On the deck of a pipetting machine, standard microplates of 127.76 × 85.48 mm need holders that staff can move to any place on a grid of 188 × 57.5 mm; two rows apart, they stand 115 mm from each other. From the middle of a place, the deck has M4 threads at x = ±73, y = 0 and reamed 6.1 mm holes at x = ±73, y = 28.75. A gripper sets plates of up to 0.5 kg down as much as 2 mm off, and takes them by their short ends, so at least 8 mm of the plate's 14.35 mm height must stand free. Two clips, each held by an M3 screw, go on the front face at x = ±58, 10 mm above the deck. Spills of buffer are normal, and 600 are needed a year.

A plate dropped 2 mm off must slide home by itself, so the nest decides this part. It is milled from 6061 and anodised against spills.

The block is 162 × 108 × 20 mm, which leaves 7 mm to the next tile for the clips. The nest is 0.6 mm larger than the plate and 4.5 mm deep, so 9.85 mm of the plate stand free for the gripper. Its lowest 1.5 mm are upright and locate. Above them, walls leaning 30° widen it by 1.7 mm a side, and with 0.3 mm of play that catches 2 mm. The corners are sunk with an 8 mm cutter, so any plate's corner radius fits.

Two 6 mm dowels, pressed into reamed holes, stand 8 mm out below and place the tile. Two sunk M4 screws only hold it down. The counterbores leave 3 mm of wall to the nest. A 104 × 64 mm window takes out weight where nothing bears.

The part in CadQuery (millimetres):

```python
"""Plate tile."""

import math
import cadquery as cq

PITCH = {3: 0.5, 4: 0.7}  # metric coarse threads
CLEAR = {3: 3.4, 4: 4.5}  # ISO 273 medium
SINK = {3: 6.5, 4: 8}  # counterbores for cap screws

GAUGE_10 = 3.42
PLATE_LENGTH = 127.76
PLATE_WIDTH = 85.48
LEAD_IN = 0.4  # on reamed and bored seats
PIN_FIT = 0.02
TILE, TILE_HIGH, NEST_Z, TILE_WINDOW = (162, 108), 20, 15.5, (104, 64, 10)
NEST = (PLATE_LENGTH + 0.6, PLATE_WIDTH + 0.6)  # for an ANSI/SLAS 1 footprint
NEST_WALL, NEST_LEAD_IN, NEST_RELIEF = 1.5, 30, 8  # over a short wall, slopes of so many degrees catch a plate 2 off; the corners are sunk free, for any radius
PEG_Y = 28.75
TILE_SCREW_M, TILE_SCREW_XS, TILE_SCREW_GRIP = 4, (-73, 73), 13
TILE_PEGS = [(x, PEG_Y) for x in TILE_SCREW_XS]
CLIP_XS, CLIP_Y, CLIP_Z = (-58, 58), -TILE[1] / 2, 10
CLIP_SCREW_M, CLIP_SCREW_LENGTH = 3, 10

(w, d, r), edge = TILE_WINDOW, NEST_Z + NEST_WALL
top = cq.Workplane("XY", origin=(0, 0, TILE_HIGH))
front = cq.Workplane("XZ", origin=(0, CLIP_Y, CLIP_Z))

part = (
    cq.Workplane("XY")
    .box(*TILE, TILE_HIGH, centered=(True, True, False))
    .edges("|Z")
    .fillet(4)
)

# The nest, its lead-in and its corner reliefs
nest = cq.Workplane("XY", origin=(0, 0, NEST_Z)).rect(*NEST).extrude(NEST_WALL)
spread = 2 * (TILE_HIGH - edge) * math.tan(math.radians(NEST_LEAD_IN))
lead_in = (
    cq.Workplane("XY", origin=(0, 0, edge))
    .rect(*NEST)
    .workplane(offset=TILE_HIGH - edge)
    .rect(*[size + spread for size in NEST])
    .loft(ruled=True)
)
part = (
    part.cut(nest)
    .cut(lead_in)
    .copyWorkplane(top)
    .rarray(*NEST, 2, 2)
    .hole(NEST_RELIEF, TILE_HIGH - NEST_Z)
)

# The window
window = (
    cq.Workplane("XY")
    .box(w, d, NEST_Z, centered=(True, True, False))
    .edges("|Z")
    .fillet(r)
)
part = part.cut(window)

# Counterbored screw holes and reamed peg holes
peg_hole = 6 - PIN_FIT
part = (
    part.copyWorkplane(top)
    .pushPoints([(x, 0) for x in TILE_SCREW_XS])
    .cboreHole(CLEAR[TILE_SCREW_M], SINK[TILE_SCREW_M], TILE_HIGH - TILE_SCREW_GRIP)
    .copyWorkplane(top)
    .pushPoints(TILE_PEGS)
    .cskHole(peg_hole, peg_hole + 2 * LEAD_IN, 90)
)

# Tapped holes for the clips; a blind one is drilled two pitches past its thread
pitch = PITCH[CLIP_SCREW_M]
thread = math.ceil(CLIP_SCREW_LENGTH - GAUGE_10 + 1.5 * pitch)
clips = [(x, 0) for x in CLIP_XS]
part = (
    part.copyWorkplane(front)
    .pushPoints(clips)
    .hole(CLIP_SCREW_M, thread)
    .copyWorkplane(front)
    .pushPoints(clips)
    .hole(CLIP_SCREW_M - pitch, thread + 2 * pitch)
)

result = part
```
